This is the bedside tray of a cabinet bed, one at each end, 2,000 a year. It hangs on two folding brackets and swings up 90° about a level line 249 mm above the ground. From that line, the rail above it reaches 10 mm down, and the bracket arms have screw holes 45 and 130 mm down, each pair 46 mm wide and centred 115 mm either side of the middle. The arms' plates lie 8 mm behind the line; when raised, the tray's surface should be 10 mm above it. Posts 500 mm apart stand at its ends. Raised, it must reach at least 204 mm from the line and hold 4 kg. A hand must find a hold on it when it hangs, without a knob. It matches plank-lined furniture and lives in rooms with changing humidity.

The reach, the ground and the posts bound this panel. It starts 15 mm below the pivot line, 5 mm clear of the rail, and is 213 mm high, so it reaches 228 mm when raised and hangs 21 mm above the ground. Its 490 mm length leaves 5 mm at each post. The bracket plates and the raised surface fix 18 mm of thickness.

Edge-glued acacia with the grain along the length moves mostly in height, where the lower edge is free. The screw rows are only 85 mm apart across the grain. Their pilots are 14.5 mm deep and stay inside the wood.

For the hand, a recess 120 mm long, 15 mm high and 9 mm deep is routed into the back at the lower edge. The show face has three V-grooves, 2 mm deep, for the plank look, and eased edges.

The model, in CadQuery:

```python
"""Tray. Edge-glued panel, hanging from y = 0, its upper edge, 15 mm below the pivot line. Its back is z = 0, 8 mm behind that line, and its show face is on top."""

import cadquery as cq

EASE, VEE = 1.5, 2  # chamfer round a show face; depth of a 90 degree plank line
PILOT = 2.8
PLANKS = 4
BASE_D = 544
POST_T = 22
TRAY_RAIL_T = 20
TRAY_H, TRAY_T, TRAY_GAP = 213, 18, 5
TRAY_L = BASE_D - 2 * (POST_T + TRAY_GAP)
PIVOT_IN = TRAY_RAIL_T / 2  # the trays turn about a line inside the rail, and rise flush with it
BRACKET_AT = 115
ARM_HOLES = [(x, y) for x in (-23, 23) for y in (45, 130)]  # below the pivot
GRIP, GRIP_D = (120, 30, 8), 9  # finger recess behind the tray's lower edge: length, width and corner radius
SIDES = (-1, 1)

TRAY_LINES = [-k * TRAY_H / PLANKS for k in range(1, PLANKS)]

# board, eased round its upper face
tray = (
    cq.Workplane("XY", origin=(0, -TRAY_H, 0))
    .box(TRAY_L, TRAY_H, TRAY_T, centered=(True, False, False))
    .faces(">Z")
    .edges()
    .chamfer(EASE)
)

# V-grooves across the upper face
plank_lines = (
    cq.Workplane("YZ")
    .pushPoints([(y, TRAY_T) for y in TRAY_LINES])
    .polygon(4, 2 * VEE)
    .extrude(TRAY_L, both=True)
)

# finger recess with round corners
length, width, radius = GRIP
grip = (
    cq.Workplane("XY", origin=(0, -TRAY_H, 0))
    .rect(length, width)
    .extrude(GRIP_D)
    .edges("|Z")
    .fillet(radius)
)

# pilot holes for the bracket arms
pilots = (
    cq.Workplane("XY")
    .pushPoints([(s * BRACKET_AT + x, PIVOT_IN + TRAY_GAP - y) for s in SIDES for x, y in ARM_HOLES])
    .circle(PILOT / 2)
    .extrude(14.5)
)

result = tray.cut(plank_lines).cut(grip).cut(pilots)
```
